A toy quadcopter's rotor shaft is turned by a small motor through one pair of spur gears. This is the large gear. Heights are from the upper face of the shaft's head.

- Ratio 7 : 1 with a 10-tooth pinion: module 0.4, 20°, profile shift +0.3, centres 16 mm, teeth from 7.0 to 10.5 mm.
- Shaft: head 3.4 mm across, 2.08 mm knurl up to 10 mm, then 1.96 mm plain.
- Lower bush: 4 mm outside, 2 mm bore, face at 10.7 mm. The gear runs against it and passes on 0.57 N of upward thrust from the head.
- Housing: clear radius 15.7 mm; floor at 6.7 mm near the wall, with a 5 mm central hole at 1.0 to 1.7 mm. Motor mount above 11.0 mm.
- Torque 8.8 mN m at up to 4,200 rpm; end float ±0.2 mm.
- 400,000 a year, running dry.

Running dry against a pinion and a bronze face calls for a slippery plastic that holds its size, so the gear is moulded in acetal.

It has 70 teeth with a shift of -0.3, which matches the pinion's and keeps the 16 mm centres. The tooth force is 8.8 / 14 = 0.63 N, so a 2 mm face is enough. It lies within the pinion's 3.5 mm at both ends of the float.

A 0.8 mm web with five 8 mm holes joins rim and hub and saves mass.

The bore is 2.03 mm and grips the knurl with 0.05 mm of bite, only above 6 mm, where the hub is 4.6 mm across for nearly the whole grip. Below that a 3.8 mm sleeve with a clear 2.10 mm bore reaches down to the shaft's head. Thrust therefore passes by contact, from head to sleeve to the 3.8 mm ring at the top, and doesn't pull on the press fit.

The part in build123d (millimetres):

```python
"""Main gear. Grips the shaft on its knurl only, where the hub is thick; the long sleeve below is clear, and stops on the shaft's head.
The upper face of that head, from which the brief's heights are taken, lies at z = 27 here."""

import math
from build123d import *

DRAFT = 0.6
MODULE = 0.4
GEAR_TEETH = 70
SHIFT = 0.3
BACKLASH = 0.06
GEAR_Z, GEAR_WEB, GEAR_RIM_R, GEAR_HUB_D, THRUST_D = (34.7, 36.7), 0.8, 12.5, 4.6, 3.8
GEAR_HOLES = (8, 5, 8)  # pitch radius, count, diameter
BUSH_Z = (37.7, 62.2)
END_FLOAT = 0.4
KNURL_D = 2.08
KNURL_Z = (33, 37)
KNURL_BITE = 0.05
SHAFT_Z = (25.8, 27)
LOW = (Align.CENTER, Align.CENTER, Align.MIN)


def polar(r, angle):
    return r * math.cos(math.radians(angle)), r * math.sin(math.radians(angle))


def pin(d, start, end, draft=DRAFT):
    """A boss or a cored hole: d across at the height start, and wider by the draft toward the height end."""
    with BuildPart(Plane((0, 0, start), z_dir=(0, 0, end - start))) as part:
        Cone(d / 2, d / 2 + math.tan(math.radians(draft)) * abs(end - start), abs(end - start), align=LOW)
    return part.part


def turned(*points):
    """A solid of revolution about z from its (radius, z) corners."""
    with BuildPart() as part:
        with BuildSketch(Plane.XZ):
            with BuildLine():
                Polyline(*points, close=True)
            make_face()
        revolve(axis=Axis.Z)
    return part.part


def toothed(teeth, shift):
    """The outline of an involute spur gear, 20 degrees, with a tooth on +x."""
    pitch, angle = MODULE * teeth / 2, math.radians(20)
    base, root, tip = pitch * math.cos(angle), pitch + MODULE * (shift - 1.25), pitch + MODULE * (shift + 0.9)
    involute = lambda a: math.tan(a) - a
    half = lambda r: math.degrees((MODULE * (math.pi / 2 + 2 * shift * math.tan(angle)) - BACKLASH) / (2 * pitch) + involute(angle) - involute(math.acos(min(base / r, 1))))
    start = max(base, root)
    radii = (start, (start + tip) / 2, tip)
    with BuildSketch() as outline:
        with BuildLine():
            for k in range(teeth):
                at = 360 * k / teeth
                for way in (-1, 1):
                    ThreePointArc(*(polar(r, at + way * half(r)) for r in radii))
                    if start > root:
                        Line(polar(root, at + way * half(start)), polar(start, at + way * half(start)))
                Line(polar(tip, at - half(tip)), polar(tip, at + half(tip)))
                Line(polar(root, at + half(start)), polar(root, at + 360 / teeth - half(start)))
        make_face()
    return outline.sketch


def bore(d, mouth, end, lead=0.3):
    """A round seat with a lead-in at its mouth."""
    way = math.copysign(1, end - mouth)
    return turned((0, mouth), (d / 2 + lead, mouth), (d / 2, mouth + way * lead), (d / 2, end), (0, end))


middle, top = sum(GEAR_Z) / 2, BUSH_Z[0] - END_FLOAT / 2
with BuildPart() as gear:
    with BuildSketch(Plane.XY.offset(GEAR_Z[0])):
        add(toothed(GEAR_TEETH, -SHIFT))
    extrude(amount=GEAR_Z[1] - GEAR_Z[0])
    add([pin(2 * GEAR_RIM_R, middle + way * GEAR_WEB / 2, middle + way * 2) for way in (-1, 1)], mode=Mode.SUBTRACT)
    add([pin(THRUST_D, end, middle) for end in (SHAFT_Z[1], top)])
    add([pin(GEAR_HUB_D, end, middle) for end in (KNURL_Z[0], GEAR_Z[1])])
    with Locations((0, 0, middle)), PolarLocations(*GEAR_HOLES[:2]):
        Cylinder(GEAR_HOLES[2] / 2, 3, mode=Mode.SUBTRACT)
    add([bore(KNURL_D - KNURL_BITE, SHAFT_Z[1], top, 0.3), pin(KNURL_D + 0.02, KNURL_Z[0], SHAFT_Z[1])], mode=Mode.SUBTRACT)

result = gear.part
```
